Needed: the piece that holds the lower edge of a robot's chest and back covers to its steel waist plate. The chest cover is glued to it for good. The back cover must come off for service.

Datum: middle axis, x to the sides, y to the rear, heights from the floor.
1. It lies on the plate, at 888 mm. Four M4 screws go down through both at x = ±64, y = ±52.
2. The ABS covers' inner faces lie about 145 mm to each side, 92 ahead and 101 behind.
3. The back is held by two 3.5 mm tapping screws, square to its skin, at x = ±138, y = 52, 892 mm high.
4. Two frame tubes already stand on the plate, filling x = ±20 to ±40, y = ±20, and are joined at the top.
5. Screw heads of the post flanges lie within x = ±65 to ±131, y = ±33.
6. 200 a year.

The tubes are closed off at the top, so a full ring could never be put on. This former is a U, open to the rear: a slot 88 mm wide passes the tubes with 4 mm on each side as it slides in from the front.

It is routed from 8 mm ABS sheet; a laser would melt and char the edges, and give off hydrogen cyanide. The sheet bonds to the chest, and it is thick enough to take the back's screws in its edge, where a 2.8 mm pilot leaves 2.6 mm above and below. The pilots are about 13 mm deep and follow the skin's slant, so the screw heads sit flat. The back can be unscrewed while the chest stays glued.

The outline keeps 0.2 mm off the covers. Inside, the opening reaches 132 mm to each side, and is 34 mm deep there ahead and behind, clear of the post flanges' screws. Between x = ±50 it reaches 74 mm ahead and 80 mm behind, where the slot goes on. Four 4.5 mm holes take the M4 screws.

CAD program (build123d, mm):

```python
"""Waist former; z = 0 is its underside, 888 mm above the floor."""

import math
from functools import cache
from build123d import *

SIDES = (1, -1)  # left (+x), right
FRONT, BACK = -1, 1
WALL = 2.5
GLUE = 0.2  # bond line
DRAFT = 1.5
CLEAR = {3: 3.4, 4: 4.5, 5: 5.5, 6: 6.6}  # clearance holes by thread
PILOT = 2.8
LEG_X = 98
TORSO = ((876, -148, 148, 95, 104, 2.4, 2.7), (930, -147, 147, 96, 105, 2.4, 2.7), (980, -148, 148, 103, 108, 2.35, 2.7), (1040, -153, 153, 114, 116, 2.3, 2.8),
         (1100, -164, 164, 118, 121, 2.35, 2.8), (1160, -172, 172, 120, 120, 2.45, 2.8), (1205, -171, 171, 115, 113, 2.5, 2.8), (1240, -158, 158, 95, 97, 2.5, 2.7),
         (1265, -124, 124, 71, 76, 2.4, 2.5), (1279, -80, 80, 54, 58, 2.2, 2.2), (1285, -44, 44, 40, 42, 2, 2))
FLANGE = 66
WAIST_PLATE_Z = 884
PLATE_T = 4
WAIST_TOP = WAIST_PLATE_Z + PLATE_T
SPINE, SPINE_X = (20, 40), 30
YOKE_LOW = 1058
FORMER_T = 8
WAIST_FORMER_Z, CHEST_FORMER_Z = WAIST_TOP, YOKE_LOW + PLATE_T
WAIST_SCREWS = (128, 104)
BACK_SCREW_TURN = 62


def sin(degrees):
    return math.sin(math.radians(degrees))


def tan(degrees):
    return math.tan(math.radians(degrees))


def grid(x, y, at=(0, 0)):
    """The corners of a rectangle x by y."""
    return [(at[0] + i * x / 2, at[1] + j * y / 2) for i in SIDES for j in SIDES]


def facing(at, axis, across=None):
    """A place whose z is axis and whose x is across."""
    return Location(Plane(origin=at, x_dir=across, z_dir=axis))


def rounded(corners):
    """A face through corners (x, y) or (x, y, radius)."""
    spots, runs = [Vector(c[:2]) for c in corners], []
    for k, (corner, here) in enumerate(zip(corners, spots)):
        if len(corner) < 3 or not corner[2]:
            runs.append((here,))
            continue
        before, after = (spots[k - 1] - here).normalized(), (spots[(k + 1) % len(spots)] - here).normalized()
        half = before.get_angle(after) / 2
        reach = corner[2] / tan(half)
        runs.append((here + before * reach, here + (before + after).normalized() * (corner[2] / sin(half) - corner[2]), here + after * reach))
    edges = []
    for run, following in zip(runs, runs[1:] + runs[:1]):
        if len(run) > 1:
            edges.append(Edge.make_three_point_arc(*run))
        if (following[0] - run[-1]).length > 1e-6:
            edges.append(Edge.make_line(run[-1], following[0]))
    return upward(edges)


def upward(edges):
    face = Face(Wire(edges))
    return face if face.normal_at().Z > 0 else -face


def both_halves(half):
    """The corners of an outline that is symmetric about x = 0."""
    return [*half, *((-c[0], *c[1:]) for c in reversed(half))]


def arcs(points):
    """A chain of arcs through an odd number of points."""
    return [Edge.make_three_point_arc(*points[k:k + 3]) for k in range(0, len(points) - 2, 2)]


def turned(profile):
    """The half section of a turned piece, from corners (diameter, z) or (diameter, z, chamfer)."""
    spots, out = [Vector(c[0] / 2, c[1]) for c in profile], []
    for k, (corner, here) in enumerate(zip(profile, spots)):
        ways = (spots[k - 1] - here, spots[(k + 1) % len(spots)] - here)
        out += [tuple(here + way.normalized() * corner[2])[:2] for way in ways] if len(corner) > 2 else [tuple(here)[:2]]
    return Plane.XZ * rounded(out)


def drill(places, d, depth, point=False):
    """Holes in the part being built, down from each place."""
    tip = d / 2 / tan(59) * point
    bit = Solid.revolve(turned([(0, 0), (d, 0), (d, -depth), (0, -depth - tip)]), 360, Axis.Z)
    add([place * bit for place in places], mode=Mode.SUBTRACT)


def rounds(points, d, mode=Mode.SUBTRACT):
    """Circles in the sketch being drawn."""
    with Locations(*points):
        Circle(d / 2, mode=mode)


@cache
def blend(rows):
    """The row at any share of the way through rows, on curves that never overshoot them."""
    rows = [(*r, 0)[:8] for r in rows]
    steps = [math.hypot(b[0] - a[0], max(abs(v - u) for u, v in zip(a[1:5], b[1:5]))) for a, b in zip(rows, rows[1:])]
    rates = [[(v - u) / h for u, v in zip(a, b)] for a, b, h in zip(rows, rows[1:], steps)]
    slopes = [rates[0], *([2 * p * q / (p + q) if p * q > 0 else 0 for p, q in zip(a, b)] for a, b in zip(rates, rates[1:])), rates[-1]]

    def row(share):
        way, k = share * sum(steps), 0
        while k < len(steps) - 1 and way > steps[k]:
            way, k = way - steps[k], k + 1
        t, h = way / steps[k], steps[k]
        return [(1 + 2 * t) * (1 - t) ** 2 * a + t * (1 - t) ** 2 * h * p + t * t * (3 - 2 * t) * b + t * t * (t - 1) * h * q for a, b, p, q in zip(rows[k], rows[k + 1], slopes[k], slopes[k + 1])]

    return row


def skin_spot(rows, side, share, turn):
    """A point of the front or back skin; turn runs from 0 to pi between its two partings."""
    along, low, high, front, back, full_front, full_back, slant = blend(rows)(share)
    deep, n = (back, full_back) if side == BACK else (front, full_front)
    if 0 < turn < math.pi:
        r = (abs(math.cos(turn)) ** n + math.sin(turn) ** n) ** (-1 / n)
        wide, out = r * math.cos(turn), r * math.sin(turn) * deep
    else:
        wide, out = (1, turn * deep) if turn <= 0 else (-1, (math.pi - turn) * deep)
    across = wide * ((high - low) / 2 - tan(DRAFT) * out)
    return (low + high) / 2 + across, side * out, along + slant * across


def under_skin(rows, side, share, turn, wall):
    """The point that lies wall under the skin, the way along the link there, and the outward normal."""
    step = 0.004
    ahead, behind, left, right = (skin_spot(rows, side, share + i * step, turn + j * step) for i, j in ((1, 0), (-1, 0), (0, 1), (0, -1)))
    along = Vector(*(a - b for a, b in zip(ahead, behind)))
    normal = Vector(*(a - b for a, b in zip(left, right))).cross(along).normalized() * side
    return Vector(skin_spot(rows, side, share, turn)) - normal * wall, along, normal


def reaching(rows, side, turn, wall, beyond):
    """Where the line of the skin at turn first passes the test beyond."""
    low, high = 0, 1
    for _ in range(18):
        share = (low + high) / 2
        found = under_skin(rows, side, share, turn, wall)
        low, high = (low, share) if beyond(found[0]) else (share, high)
    return found


def inside_outline(rows, low, high, wall):
    """The outline of a flat former that fits inside both halves of a shell between two heights."""
    edges, ends = [], []
    for side in (BACK, FRONT):
        points = []
        for j in range(25):
            turn = math.pi * (0.01 + 0.98 * j / 24)
            spots = [reaching(rows, side, turn, wall + GLUE, lambda p: p.Z > z) for z in (low, (low + high) / 2, high)]
            points.append(min((Vector(p.X, p.Y) for p, *_ in spots), key=lambda p: p.dot(spots[1][2])))
        edges += arcs(points)
        ends.append((points[0], points[-1]))
    return upward(edges + [Edge.make_line(a, b) for a, b in zip(*ends)])


def back_screws():
    """Where the four screws of the back bear, z outward."""
    heights = (WAIST_FORMER_Z + FORMER_T / 2, CHEST_FORMER_Z + FORMER_T / 2 - 1.5)  # the upper ones rise into their former
    spots = [reaching(TORSO, BACK, math.radians(90 + s * BACK_SCREW_TURN), 0, lambda p: p.Z > z) for z in heights for s in SIDES]
    return [facing(at, normal) for at, _, normal in spots]


def waist_window():
    """The room for the posts' flanges and screws."""
    x, y = LEG_X + FLANGE / 2 + 1, FLANGE / 2 + 1
    return rounded(both_halves([(50, -74, 12), (50, -y, 4), (x, -y, 8), (x, y, 8), (50, y, 4), (50, 80, 12)]))


def back_pilots(z):
    """Drills the former being built, which lies at z, for two screws of the back."""
    drill([Pos(0, 0, -z) * at for at in back_screws() if z < at.position.Z < z + FORMER_T], PILOT, 16, True)


with BuildPart() as former:
    with BuildSketch():
        add(inside_outline(TORSO, WAIST_FORMER_Z, WAIST_FORMER_Z + FORMER_T, WALL))
        add(waist_window(), mode=Mode.SUBTRACT)
        Rectangle(2 * SPINE_X + SPINE[0] + 8, 150, align=(Align.CENTER, Align.MIN), mode=Mode.SUBTRACT)
        rounds(grid(*WAIST_SCREWS), CLEAR[4])
    extrude(amount=FORMER_T)
    back_pilots(WAIST_FORMER_Z)

result = former.part
```
